A 31 kg battery pack slides into a robot's bay from the rear. Its front end must be stopped and kept from jumping, and nobody should have to reach in at that end to change the pack.

Datum: the bay floor and the pack's front face when home. The pack is 180 mm wide and rides 10 mm above the floor. Its face has a slot 130 mm wide and 24 mm deep, with a flared mouth; inside, the slot spans 48.5 to 58.5 mm above the floor. The floor has two M6 threads 28 mm ahead of the face, 20 mm either side of the middle. Allow for 600 N forwards if the robot runs into something, and 300 N upwards over a bump. One per robot.

Since nobody is to reach in at the front, the pack has to lock itself as it arrives. One bent strip does both jobs: its upright stops the pack, and a hook at the top enters the slot.

I use 4 mm S235, laser cut, bent and zinc plated, 120 mm wide, which leaves 5 mm each side in the slot. The hook lies 50 to 54 mm up and reaches 20 mm in. The pack can rise 1.5 mm before it catches, and the flared mouth guides it on.

If the full 600 N pushes at the top of the upright, the foot sees 600 x 50 / (106 x 4²/6) = 106 MPa across its screw holes, well under the steel's 235. The foot runs 45 mm forward, away from the pack, with two 7 mm holes for the M6 screws. Both bends have an inside radius of 4 mm, equal to the thickness.

The model, in FreeCAD:

```python
"""Battery stop."""

import FreeCAD as App
import Part
from FreeCAD import Vector

WALL_T = 4
RETAINER = (120, 190, 60)
STOP_FOOT, STOP_SCREW, STOP_HOOK = 45, (20, 28), (20, 50)  # the front stop hooks into the pack


def round_corners(shape, corners, radius):
    """Fillet the edges along X that pass through the (y, z) corners."""
    points = [Vector(0, y, z) for y, z in corners]
    edges = [e for e in shape.Edges if any(e.CenterOfMass.distanceToPoint(p) < 0.001 for p in points)]
    return shape.makeFillet(radius, edges)


def bore(shape, mouth, way, diameter, depth):
    """A hole from its mouth along a direction."""
    return shape.cut(Part.makeCylinder(diameter / 2, depth, mouth, way))


reach, high = STOP_HOOK
section = [
    (-reach, high),
    (0, high),
    (0, 0),
    (STOP_FOOT, 0),
    (STOP_FOOT, WALL_T),
    (WALL_T, WALL_T),
    (WALL_T, high + WALL_T),
    (-reach, high + WALL_T),
]
points = [Vector(-RETAINER[0] / 2, y, z) for y, z in section]
stop = Part.Face(Part.makePolygon(points + points[:1])).extrude(Vector(RETAINER[0], 0, 0))
stop = round_corners(stop, [(0, high), (WALL_T, WALL_T)], WALL_T)
stop = round_corners(stop, [(0, 0), (WALL_T, high + WALL_T)], 2 * WALL_T)
for x in (-STOP_SCREW[0], STOP_SCREW[0]):
    stop = bore(stop, Vector(x, STOP_SCREW[1], 0), Vector(0, 0, 1), 7, WALL_T)

result = stop
Part.show(result)
```
